Design the feeler pin of a zeroing cartridge for robot joints. A probe pushes it from above until it touches the bottom of a notch in the next link; a spring brings it back.

Datum: the cartridge's shoulder, z positive towards the probe.
- The body has a reamed 6 mm bore from z = -33 to 2, and above it a 10 mm chamber up to z = 18, where the probe enters.
- The spring stands on the chamber's floor. It is 8.6 mm outside, of 0.6 mm wire, 17 mm long when free and about 12 mm when fitted.
- A DIN 6799 size 4 clip, 0.7 mm thick, stops the pin against the body's nose at z = -33.
- The notched face is at z = -42. The notch is a 118° cone, 3 mm deep.

At rest the pin must clear that face by 2 mm. It needs at least 1 mm of travel in reserve. Oil mist and dust are normal. 3,000 a year.

Wear at the point would shift the zero, so the pin is stainless 420, turned from bar, hardened to 50 HRC and ground on its stem. The stem is 5.97 mm in the 6 mm bore: free to slide, with little tilt.

- **Point:** a 90° cone ending in a 0.6 mm flat. It is slimmer than the 118° notch, so the tip and not the flank touches, within 0.2 mm of the bottom.
- **Travel:** the tip rests at z = -40. It needs 2 mm to the face and 3 mm into the notch. The stem's upper shoulder, at z = 8.5, meets the chamber's floor only after 6.5 mm, which leaves 1.5 mm in reserve.
- **Head:** 9 mm across, with a 7 mm collar below it that centres the spring. Its top is at z = 17, 1 mm inside the chamber.
- **Clip groove:** 4 mm across and 0.75 mm wide, just beyond the nose.

The part in OpenSCAD (millimetres):

```openscad
// Gauge pin.

$fn = 96;

LEAD_IN = 0.5;
HUB_PLAY = 0.03;

GAUGE_NOSE = 33;
GAUGE_PIN = 6;
GAUGE_FLOOR = 2;
GAUGE_REACH = 42;
GAUGE_GAP = 2;
GAUGE_NOTCH = 3;
GAUGE_OVERTRAVEL = 1.5;

GAUGE_SPRING_FITTED = 12;

// DIN 6799 4
GAUGE_CLIP_GROOVE = 4;
GAUGE_CLIP_SLOT = 0.75;

PIN_TIP = GAUGE_GAP - GAUGE_REACH;
PIN_HEAD = GAUGE_FLOOR + GAUGE_SPRING_FITTED;
PIN_SHOULDER = GAUGE_FLOOR + GAUGE_GAP + GAUGE_NOTCH + GAUGE_OVERTRAVEL;
PIN_TOP = PIN_HEAD + 3;

TIP_D = 0.6;
SHANK_D = GAUGE_PIN - HUB_PLAY;
COLLAR_D = 7;
HEAD_D = 9;

// The outline of the pin as (radius, z), with a lead-in at the head.
module outline() {
    polygon([
        [0, PIN_TIP],
        [TIP_D / 2, PIN_TIP],
        [SHANK_D / 2, PIN_TIP + 2.7],
        [SHANK_D / 2, PIN_SHOULDER],
        [COLLAR_D / 2, PIN_SHOULDER],
        [COLLAR_D / 2, PIN_HEAD],
        [HEAD_D / 2, PIN_HEAD],
        [HEAD_D / 2, PIN_TOP - LEAD_IN],
        [HEAD_D / 2 - LEAD_IN, PIN_TOP],
        [0, PIN_TOP]
    ]);
}

rotate_extrude()
    difference() {
        outline();
        // clip groove
        translate([GAUGE_CLIP_GROOVE / 2, -GAUGE_NOSE - GAUGE_CLIP_SLOT])
            square([SHANK_D, GAUGE_CLIP_SLOT]);
    }
```
